In an RJ45 jack, contacts 1, 4 and 7 must each cross above their neighbour soon after leaving the plug, to start cancelling the plug's crosstalk, which takes 720,000 pieces a year. From the jack's face and the board's top, the tip moves in a 0.56 mm wide guide slot, 2.3 to 4.1 mm back and below the mouth's floor at 3.7 mm; the plug stops 8.5 mm back and pushes the contact down about 0.6 mm, and it must press with at least 1 N and carry 0.5 A. Contacts lie at 1.02 mm pitch, the neighbour's top is 5.3 mm up at the crossing, 10.7 mm back, and the way through the housing's stop wall, 8.5 to 10.4 mm back, is open up to about 7 mm. The root is pressed into a 0.62 x 0.45 mm hole in a carrier 1.7 mm high, one pitch aside and 14 mm back, then soldered in a 0.8 mm hole through a 1.6 mm board.

A long, thin cantilever gives a soft spring in little room. I take 0.45 mm phosphor bronze, stamped and formed in a progressive die, with gold where the plug wipes. The estimated force is 1.1 to 2.2 N, to be tested.

From its tip, 3.15 mm up, the contact climbs at 20 degrees to a crest 6.5 mm up and 11.65 mm back, runs level, and turns down to the board. The slope carries it over its neighbour: at the crossing its underside is 5.9 mm up, about 0.55 mm above the neighbour's top. The gap is least just before that, about 10.3 mm back, where the edges of the two strips pass 0.34 mm apart.

The sideways step of one pitch lies between 10 and 11.35 mm back, behind the plug's stop. There the strip also widens from 0.45 to 0.7 mm, so that the root grips its hole by 0.08 mm. Bends have an inside radius of 1.35 mm, three times the thickness. The tail narrows again to 0.45 mm and ends in a point that finds the board hole.

The part in CadQuery (millimetres):

```python
"""Over contact."""

from math import radians, tan, sin, cos
import cadquery as cq

TAIL_L = 3  # of every solder tail, from the board's top
JACK_H = 15.1
PIN_PITCH = 1.02
JACK_D = 17.6
CONTACT_T, CONTACT_W, CONTACT_R, CONTACT_ANGLE = 0.45, 0.45, 1.35, 20
TIP_Y = 2.5
TIP_Z = 3.15
JOG_Y = (10, 11.35)
ROOT_W = 0.7

crest_y, tail_y, tail_x = 11.65, 14, -PIN_PITCH
lean = radians(CONTACT_ANGLE)
crest_z = TIP_Z + (crest_y - TIP_Y) * tan(lean)


def sheet_side(s):
    """The sharp-cornered section line at a distance s outside the sheet's middle."""
    return [
        (TIP_Y - s * sin(lean), TIP_Z + s * cos(lean)),
        (crest_y - s * tan(lean / 2), crest_z + s),
        (tail_y + s, crest_z + s),
        (tail_y + s, 0),
    ]


def bends(side):
    """Selects the edges at the two corners of a side of the sheet."""
    crest, knee = [cq.selectors.NearestToPointSelector((0, y, z)) for y, z in side[1:3]]
    return crest + knee


outside, inside = sheet_side(CONTACT_T / 2), sheet_side(-CONTACT_T / 2)
sheet = (
    cq.Workplane("YZ")
    .polyline([*outside, *reversed(inside)])
    .close()
    .extrude(2 * PIN_PITCH, both=True)
    .edges(bends(inside))
    .fillet(CONTACT_R)
    .edges(bends(outside))
    .fillet(CONTACT_R + CONTACT_T)
)

plan = [(0, 0, CONTACT_W), (0, JOG_Y[0], CONTACT_W), (tail_x, JOG_Y[1], ROOT_W), (tail_x, JACK_D, ROOT_W)]
blank = (
    cq.Workplane("XY")
    .polyline([(x + w / 2, y) for x, y, w in plan] + [(x - w / 2, y) for x, y, w in reversed(plan)])
    .close()
    .extrude(JACK_H)
)

# a pointed tail, from its tip up to the board's top
flank = [(CONTACT_W / 4, -TAIL_L), (CONTACT_W / 2, CONTACT_W - TAIL_L), (CONTACT_W / 2, 0)]
solder_tail = (
    cq.Workplane("XZ", origin=(tail_x, tail_y, 0))
    .polyline(flank + [(-u, v) for u, v in reversed(flank)])
    .close()
    .extrude(CONTACT_T / 2, both=True)
)

result = sheet.intersect(blank).union(solder_tail)
```
